A toy robot's head doesn't move, but children will lift the whole 800 g robot by it, about 8 N. This piece is the front half of that head. Heights count from the top of the torso's deck, depths from the flat seam with the rear half. The deck is 1.5 mm thick, and its opening is 20.4 mm wide and runs 9.1 mm ahead of the seam. Two 2.6 mm screws come from behind at 13 mm each side of centre, 34.1 mm up, and the halves meet there 8 mm behind the seam. A dark visor, 35.2 mm wide and 2.2 mm thick, covers 4.1 to 33.6 mm up. Its two sprung hooks, 4.5 mm wide, lie 9 mm above and below a point 18.1 mm up and catch 7 mm behind its back. The shoulders leave 68 mm of width. Yearly need: 40,000.

The lifting load goes through the neck, so I trap it instead of screwing it. The neck is 20 mm wide. Below the deck a flange 1.9 mm thick stands out 3 mm on each side, so the deck is caught between head and flange when the torso closes.

The half is an ABS shell, 1.6 mm thick, parted at the seam so that the mould opens straight. It is 58 mm wide over the round temples, well inside the shoulders. The temples are hollowed from the seam side to the same 1.6 mm wall; solid, they would be about 4 mm thick and leave sink marks as they cool. The rear half carries the other half of each temple, so I ask its designer to hollow it to 1.6 mm too. Two 5.2 mm bosses run 8 mm past the seam to meet the rear half, with pilot holes for the screws. The visor sits in a pocket 1.4 mm deep, so its edge is covered while its face stands 0.8 mm proud. Slots in the pocket's floor let the hooks through, and their barbs catch under ribs 7 mm deep. A low rib crosses the chin.

The model, in CadQuery:

```python
"""Head front. y counts up from the ground, so the top of the torso's deck is at y = 208.9; z runs forward from the seam."""

from math import radians, tan
import cadquery as cq

WALL = 1.6
DRAFT, BORE_DRAFT = 0.7, 0.55
HOOK_W, HOOK_T, HOOK_DEEP, BARB = 4.5, 1.2, 7, 0.6  # snap hooks
TALL = 45  # ribs and bosses run up into the shell's roof
PILOT_R = 1.07
BOSS_R = 2.6


def both(*half):
    """An outline that is symmetric about x = 0, from its right half, listed upward."""
    return (*half, *((-x, y, blend) for x, y, blend in half[::-1] if x))


DECK = (207.4, 208.9)  # the underside and the top of the torso's deck
HEAD_SEAM = both((23.5, 209.4, 5), (28, 226, 8), (22, 253, 10), (0, 256.6, 11))
HEAD_FRONT = ((0, 0, HEAD_SEAM),
              (12, 4, both((23, 209.7, 5), (26.8, 226, 8), (21.5, 251.8, 10), (0, 255, 11))),
              (21, 1.5, both((20.5, 210.2, 3), (21.3, 226, 7), (20, 244, 7), (0, 245.6, 9))))
HEAD_SCREWS, HEAD_JOINT = ((-13, 243), (13, 243)), 8
TEMPLE_Y = 226
NECK_W = 20
NECK_FRONT = 9
VISOR = both((17.4, 213, 2), (17.6, 241.5, 8), (0, 242.5, 8))
VISOR_FLOOR = HEAD_FRONT[-1][0] - 1.4
VISOR_Y, VISOR_HOOKS = 227, 9


def blended(corners):
    """Three points for each corner (point, blend): where the blend starts, the corner, where it ends."""
    points = []
    for i, (p, blend) in enumerate(corners):
        before, after = corners[i - 1][0] - p, corners[(i + 1) % len(corners)][0] - p
        points += [p + before * min(blend / before.Length, 0.48), p, p + after * min(blend / after.Length, 0.48)]
    return points


def inside(rings, wall):
    """The corners of a pod's levels, moved in by wall, square to the facets that meet there."""
    count, moved = len(rings[0]), []

    def facet(k, i):
        j = (i + 1) % count
        return (rings[k + 1][j][0] - rings[k][i][0]).cross(rings[k + 1][i][0] - rings[k][j][0]).normalized()

    for k, ring in enumerate(rings):
        top, row = k == len(rings) - 1, []
        for i, (p, blend) in enumerate(ring):
            normals = [facet(a, b % count) for a in (k - 1, k) if 0 <= a < len(rings) - 1 for b in (i - 1, i)]
            step = cq.Vector(0, 0, wall if top else 0)
            for _ in range(30):
                pull = sum((n * (wall - n.dot(step)) for n in normals), cq.Vector()) * (1 / len(normals))
                step = step + cq.Vector(pull.x, pull.y, pull.z if k > 0 and not top else 0)
            turn = (p - ring[i - 1][0]).getAngle(ring[(i + 1) % count][0] - p)
            row.append((p - step, max(blend - wall * tan(turn / 2), 0.4)))
        moved.append(row)
    return moved


def shares(count):
    """The weights of a quadratic Bezier's three points, at even steps between its ends."""
    return [((1 - t) ** 2, 2 * t * (1 - t), t * t) for t in (i / count for i in range(1, count))]


def patch(net):
    """A face over a Bezier net of two or three rows, each of two or three points."""
    rows = [cq.Edge.makeBezier(list(row)) for row in net]
    columns = [list(column) for column in zip(*net)]
    if len(net) == 2:
        return cq.Face.makeRuledSurface(rows[0], rows[1])
    if len(columns) == 2:
        return cq.Face.makeRuledSurface(cq.Edge.makeBezier(columns[0]), cq.Edge.makeBezier(columns[1]))
    border = cq.Wire.assembleEdges([
        rows[0],
        cq.Edge.makeBezier(columns[-1]),
        cq.Edge.makeBezier(list(net[-1])[::-1]),
        cq.Edge.makeBezier(columns[0][::-1]),
    ])
    # the blends are narrow and long, so the points lie closer along the rows
    points = [
        sum((p * (a * b) for a, row in zip(u, net) for b, p in zip(v, row)), cq.Vector())
        for u in shares(6) for v in shares(12)
    ]
    return cq.Face.makeNSidedSurface(border.Edges(), points, nbPtsOnCur=60)


def pod(levels, wall=0.0):
    """A crowned body, lofted from the seam through its levels. With wall it is the room inside."""
    rings = [[(cq.Vector(x, y, height), blend) for x, y, blend in corners] for height, _, corners in levels]
    rings = [blended(ring) for ring in (inside(rings, wall) if wall else rings)]

    def between(a, b, blend):
        share = min(blend * len(a) / sum((q - p).Length for p, q in zip(a, b)), 0.48)
        return [p + (q - p) * share for p, q in zip(a, b)]

    middle = sum(rings[-1], cq.Vector()) * (1 / len(rings[-1]))
    rings.append([(p + middle) * 0.5 for p in rings[-1]])
    last = first = rings[0]
    bands = []
    for k in range(1, len(levels)):
        blend = max(levels[k][1] - wall / 3, 0.3)
        start, end = (between(rings[k], rings[j], blend) for j in (k - 1, k + 1))
        bands += [(last, start), (start, rings[k], end)]
        last = end
    spans = [span for i in range(0, len(first), 3) for span in ((i, i + 1, i + 2), (i + 2, (i + 3) % len(first)))]
    faces = [patch([[ring[i] for i in span] for ring in band]) for band in bands for span in spans]
    for ring in (first, last):
        edges = [cq.Edge.makeBezier([ring[i] for i in span]) for span in spans]
        faces.append(cq.Face.makeFromWires(cq.Wire.assembleEdges(edges)))
    return cq.Workplane(obj=cq.Solid.makeSolid(cq.Shell.makeShell(faces)))


def outline(corners, z=0.0, inset=0.0):
    """A closed wire through corners (x, y, blend), counter-clockwise, with an arc in each blended corner."""
    points, ends = [cq.Vector(x, y, z) for x, y, _ in corners], []
    for i, p in enumerate(points):
        come, go = p - points[i - 1], points[(i + 1) % len(points)] - p
        blend = min(corners[i][2], 0.49 * come.Length, 0.49 * go.Length)
        come, go = come.normalized(), go.normalized()
        slant = come.cross(go).z / (1 + come.dot(go))
        p = p + cq.Vector(-come.y - go.y, come.x + go.x, 0) * (inset / (1 + come.dot(go)))
        blend = blend and max(blend - inset * slant, 0.1)
        ends.append((p - come * blend, come, p + go * blend, blend))
    edges = []
    for (start, way, end, blend), following in zip(ends, ends[1:] + ends[:1]):
        if blend:
            edges.append(cq.Edge.makeTangentArc(start, way, end))
        edges.append(cq.Edge.makeLine(end, following[0]))
    return cq.Wire.assembleEdges(edges)


def prism(corners, z0, z1, draft=DRAFT):
    """An outline at z0, drawn to z1. It narrows on the way by the draft angle, or widens if that is negative."""
    wires = [outline(corners, z0), outline(corners, z1, abs(z1 - z0) * tan(radians(draft)))]
    return cq.Workplane(obj=cq.Solid.makeLoft(wires, True))


def block(x0, x1, y0, y1, z0, z1, draft=DRAFT, blend=0):
    return prism(((x0, y0, blend), (x1, y0, blend), (x1, y1, blend), (x0, y1, blend)), z0, z1, draft)


def disc(x, y, *profile):
    """A round body about an upright line, from (radius, z) pairs."""
    return (
        cq.Workplane("XZ")
        .polyline([(0, profile[0][1]), *profile, (0, profile[-1][1])])
        .close()
        .revolve(360, (0, 0, 0), (0, 1, 0))
        .rotate((0, 0, 0), (0, 0, 1), 17)
        .translate((x, y, 0))
    )


def screw_boss(x, y, top=TALL):
    return disc(x, y, (BOSS_R, -HEAD_JOINT), (BOSS_R + (top + HEAD_JOINT) * tan(radians(DRAFT)), top))


def bore(x, y, r, mouth, floor):
    """A cored hole with a lead-in; it narrows upward."""
    return disc(x, y, (r + 0.4, mouth - 0.1), (r, mouth + 0.4), (r - (floor - mouth) * tan(radians(BORE_DRAFT)), floor))


def pilot(x, y, tip, floor):
    return bore(x, y, PILOT_R, tip, min(floor, tip + 20))


def opposed(shape, place):
    return shape.union(shape.rotate((0, 0, 0), (0, 0, 1), 180)).translate(place)


def hook_ribs(place, half):
    """The barbs catch under these; place lies on the shell's face."""
    return opposed(block(-HOOK_W / 2, HOOK_W / 2, half - 0.2, half + 1.3, -HOOK_DEEP, -0.5, -DRAFT), place)


def hook_slots(place, half):
    return opposed(block(-HOOK_W / 2 - 0.3, HOOK_W / 2 + 0.3, half - HOOK_T - BARB - 0.2, half + 0.15, -HOOK_DEEP - 0.1, 0.5), place)


def head_body(levels, neck, wall=0.0):
    """Half of the head with its neck, or the room in it."""
    return pod(levels, wall).union(
        block(wall - NECK_W / 2, NECK_W / 2 - wall, DECK[0] - 2 + wall, DECK[1] + 5, 0, neck - wall)
    )


def temples(wall=0.0):
    """Half of the round temple on each side of the head, or the room in it."""
    temple = (
        cq.Workplane("XY")
        .polyline([(22, 0), (22, 10.5 - wall * 1.05), (28.3 - wall * 0.93, 8.6 - wall * 0.77), (29.2 - wall, 0)])
        .close()
        .revolve(180, (0, 0, 0), (1, 0, 0))
    )
    return opposed(temple, (0, TEMPLE_Y, 0))


def head_outside(levels, neck):
    flange = block(-NECK_W / 2 - 3, NECK_W / 2 + 3, DECK[0] - 2.2, DECK[0] - 0.3, 0, neck - 0.5)  # under the torso's deck
    return head_body(levels, neck).union(temples()).union(flange)


def grown(corners, by):
    """A convex outline, moved out from its middle."""
    xs, ys = [c[0] for c in corners], [c[1] for c in corners]
    x0, y0, w, h = (max(xs) + min(xs)) / 2, (max(ys) + min(ys)) / 2, (max(xs) - min(xs)) / 2, (max(ys) - min(ys)) / 2
    return tuple((x0 + (x - x0) * (1 + by / w), y0 + (y - y0) * (1 + by / h), blend) for x, y, blend in corners)


def visor_seat(grow):
    return prism(grown(VISOR, 0.15 + grow), VISOR_FLOOR - grow, TALL, -DRAFT)


floor = (0, VISOR_Y, VISOR_FLOOR)

# the room inside, where the ribs and bosses are left standing
room = head_body(HEAD_FRONT, NECK_FRONT, WALL).cut(visor_seat(WALL)).cut(hook_ribs(floor, VISOR_HOOKS))
for x, y in HEAD_SCREWS:
    room = room.cut(screw_boss(x, y))

part = head_outside(HEAD_FRONT, NECK_FRONT).cut(room)
for x, y in HEAD_SCREWS:
    part = part.union(screw_boss(x, y, 0))  # the bosses reach beyond the seam
part = part.union(block(-18, 18, 210.8, 212.4, VISOR_FLOOR + 0.4, VISOR_FLOOR + 2.3, 5, blend=0.6))  # the rib across the chin

part = part.cut(visor_seat(0)).cut(hook_slots(floor, VISOR_HOOKS))
for x, y in HEAD_SCREWS:
    part = part.cut(pilot(x, y, -HEAD_JOINT, 16))
part = part.cut(temples(WALL))  # solid temples would leave sink marks

result = part
```
